The right upright of a cabinet's face frame carries the door's hinge and half the screws of one ironing-board pivot.

Measure heights from its lower end, depths from the wall's face, and widths outward from its inner face.

- Height 1540; it stands 79 out from the wall.
- Box side behind it: 18 thick, inner faces flush, front edge 6 in front of the wall's face.
- Top and bottom rails: 28 high and 79 deep, flush with the stile's ends, each running 18 past its inner face.
- The wall opening's edge lies at width 20 and must be hidden.
- Piano hinge on the front face: leaf 16 wide, ten 3 x 16 wood screws 127 apart, the first at height 203.5, all at width 19. The door weighs about 7 kg and is 381 wide.
- Pivot plate on the inner face: two 4.2 x 16 screws at heights 292 and 356, 58 in front of the wall's face. They take half of a 300 N outward pull.
- 3,000 a year, indoors, painted.

Pine, 28 x 79 mm in section, with the grain along its length. The width of 28 holds the 16 mm hinge leaf and reaches 8 mm past the opening's edge.

A rebate 18 deep and 6 wide runs up the rear inner corner and takes the box side. The 10 mm lip that remains closes against the wall and hides the cut edge. At both ends a rebate 28 high and 18 deep takes a rail across the full depth. It locates the rail and adds a shoulder to the glued area, but both faces of the joint pair end grain with side grain, which glues as weakly as a butt joint. The stile is held mainly by its long glue line to the box side.

The router cuts the rebates and the two 3 mm pivot pilots from the inner face. The ten 2 mm hinge pilots lie in the front edge, square to that face, so they are drilled in a jig. All pilots are 15 mm deep. The door's weight pulls the end screws by only 7 x 9.81 x 190 / 1143 = 11 N.

The model, in CadQuery:

```python
"""Right stile, lying flat: x is the height from its lower end, -y the depth in front of the wall's face, -z the width from its inner face."""

import cadquery as cq

HEIGHT = 1540
FRAME_W, FRAME_D = 28, 79
PLY = 18
HOUSING = 6
FLOOR = FRAME_W
CEILING = HEIGHT - FRAME_W
STOWED_Y = -33
PILOT_3 = 2
PILOT_42 = 3
PILOT_DEPTH = 15
HINGE_Z = 775
HINGE_HOLES = [(9, (k - 4.5) * 127) for k in range(10)]
BOARD_TOP = 344
CLOTH = 1
PAD_T = 5
PAN_TOP = 14
AXLE_Y, AXLE_Z = STOWED_Y - PAN_TOP - PAD_T - CLOTH, BOARD_TOP - PAN_TOP - PAD_T - CLOTH  # stowed, the board's weight lies behind the axle
PIVOT_FRONT = -16
PIVOT_HOLES = [(z, PIVOT_FRONT + 11) for z in (-32, 32)]

PIVOT_PILOTS = [(AXLE_Z + z, AXLE_Y + y) for z, y in PIVOT_HOLES]
STILE_PILOTS = [(HINGE_Z + z, x - FRAME_W) for x, z in HINGE_HOLES]

# Rebates for the rails and for the box.
web = cq.Workplane("XY", origin=(0, -FRAME_D, -FRAME_W)).box(
    HEIGHT, FRAME_D, FRAME_W - PLY, centered=False
)
raised = cq.Workplane("XY", origin=(FLOOR, -FRAME_D, -FRAME_W)).box(
    CEILING - FLOOR, FRAME_D - HOUSING, FRAME_W, centered=False
)

stile = (
    web.union(raised)
    .copyWorkplane(cq.Workplane("XY"))
    .pushPoints(PIVOT_PILOTS)
    .hole(PILOT_42, PILOT_DEPTH)
    .copyWorkplane(cq.Workplane("XZ", origin=(0, -FRAME_D, 0)))
    .pushPoints(STILE_PILOTS)
    .hole(PILOT_3, PILOT_DEPTH)
)

result = stile
```
